Students will fix their own circuit boards and sensors, up to 0.5 kg, on this top platform of a teaching robot, drilling it wherever they like, and they want to see the cargo underneath. It rests on four 6.35 mm threaded rods at the corners of a 203 x 270 mm rectangle, each with nuts 11.1 mm across flats. Give them as much area as you can without passing the outline of the deck below, 247 x 294 mm. Use is indoors or on dry ground, with the odd knock when the robot is carried. Yearly need: 300.

Being drilled by students rules out acrylic, which cracks easily at a rough hole. Clear polycarbonate doesn't, and it shows the cargo. At 300 a year it is routed from 2.5 mm sheet, with no tooling.

The plate measures 244 x 286 mm, just inside the outline below. That leaves 8 mm from the rods' centres to the ends, enough for the whole nut to bear. With 5 N spread across mid-span it sags about 5 × 270³ / (48 × 2,300 × 318) = 2.8 mm, acceptable for boards and sensors.

The four holes are 7 mm, so rods that stand slightly out of true still enter. There are no other holes: a ready-made grid would seldom match the students' boards. The corners have a 7 mm radius for the hands that carry it.

The part in FreeCAD (millimetres):

```python
"""Upper deck."""

import FreeCAD as App
import Part
from FreeCAD import Vector

POST_X, POST_Y = 101.5, 135
TOP_HOLE = 7
TOP_W, TOP_L, TOP_T, TOP_CORNER = 244, 286, 2.5, 7

deck = Part.makeBox(TOP_W, TOP_L, TOP_T, Vector(-TOP_W / 2, -TOP_L / 2, 0))
corners = [
    e for e in deck.Edges
    if e.BoundBox.ZLength > TOP_T / 2
]
deck = deck.makeFillet(TOP_CORNER, corners)

holes = [
    Part.makeCylinder(TOP_HOLE / 2, TOP_T + 2, Vector(x, y, -1))
    for x in (-POST_X, POST_X)
    for y in (-POST_Y, POST_Y)
]
deck = deck.cut(holes)

result = deck
Part.show(result)
```
